- Finishes the front edge of a robot's deck and covers the slot where the battery hatch's latch comes up.
- Datum: centreline x = 0, middle axle y = 0 (nose at -y), deck top z = 0.
- The deck is 135 mm wide and ends at y = -129, with 10 mm corner chamfers.
- The latch slot is 24 x 4.6 mm, centred at (0, -122.4). The latch stops 0.5 mm below the deck's top.
- The deck has 3.4 mm holes at (±50, -123). Under them, M3 threads 4 mm long begin at z = -3.
- A rack for spare legs starts at y = -103.
- Only handling loads, indoors. Five are needed a year.

A flat underside is all that the deck and latch ask for. The cap runs from y = -129 to -116 and so closes the whole slot, while the latch's tip stays below it. That flat face is also the printing bed's face, so the PLA print needs no supports.

The outline follows the deck, corner chamfers included. The roof is hipped: 3 mm high at the sides and 10.3 mm along a 49 mm top, with a brow that slopes back from 4.5 mm at the front.

The two screws stand in 6.4 mm recesses with 3 mm of cap under their heads. An M3 x 10 screw then passes 3 mm of cap and 3 mm of deck and fills the 4 mm thread. The roof is about 6 mm high there, so the heads lie below the surface.

The model, in OpenSCAD:

```openscad
// Nose cap.

$fn = 96;

HALF_W = 67.5;
NOSE_Y = -129;
TAIL_Y = 128;
NOSE_CHAMFER = 10;
NOSE_POST = [50, -123];
CAP_L = 13;
CAP_EDGE_H = 3;
CAP_FRONT_H = 4.5;
CAP_H = 10.3;
CAP_TOP_W = 49;
M3_CLEAR = 3.4;
M3_HEAD_CLEAR = 6.4;
eps = 0.01;

BODY_OUTLINE = [
    [HALF_W - NOSE_CHAMFER, NOSE_Y], [HALF_W, NOSE_Y + NOSE_CHAMFER], [HALF_W, TAIL_Y],
    [-HALF_W, TAIL_Y], [-HALF_W, NOSE_Y + NOSE_CHAMFER], [NOSE_CHAMFER - HALF_W, NOSE_Y]
];

module both_sides(point) {
    for (side = [1, -1])
        translate([side * point[0], point[1], 0])
            children();
}

module blank() {
    translate([0, NOSE_Y + CAP_L, 0])
        rotate([90, 0, 0])
            linear_extrude(CAP_L)
                polygon([
                    [-HALF_W, 0], [HALF_W, 0], [HALF_W, CAP_EDGE_H],
                    [CAP_TOP_W / 2, CAP_H], [-CAP_TOP_W / 2, CAP_H], [-HALF_W, CAP_EDGE_H]
                ]);
}

// the brow slopes back
module brow_cut() {
    rise = CAP_H - CAP_FRONT_H;
    translate([-HALF_W - 1, 0, 0])
        rotate([90, 0, 90])
            linear_extrude(2 * HALF_W + 2)
                polygon([
                    [NOSE_Y - NOSE_CHAMFER, CAP_FRONT_H - rise],
                    [NOSE_Y + 2 * NOSE_CHAMFER, CAP_H + rise],
                    [NOSE_Y - NOSE_CHAMFER, CAP_H + rise]
                ]);
}

module cap() {
    difference() {
        intersection() {
            blank();
            translate([0, 0, -eps])
                linear_extrude(CAP_H + 2 * eps)
                    polygon(BODY_OUTLINE);
        }
        brow_cut();
        both_sides(NOSE_POST) {
            translate([0, 0, -eps])
                cylinder(d = M3_CLEAR, h = CAP_H + 2 * eps);
            translate([0, 0, CAP_EDGE_H])
                cylinder(d = M3_HEAD_CLEAR, h = CAP_H);
        }
    }
}

cap();
```
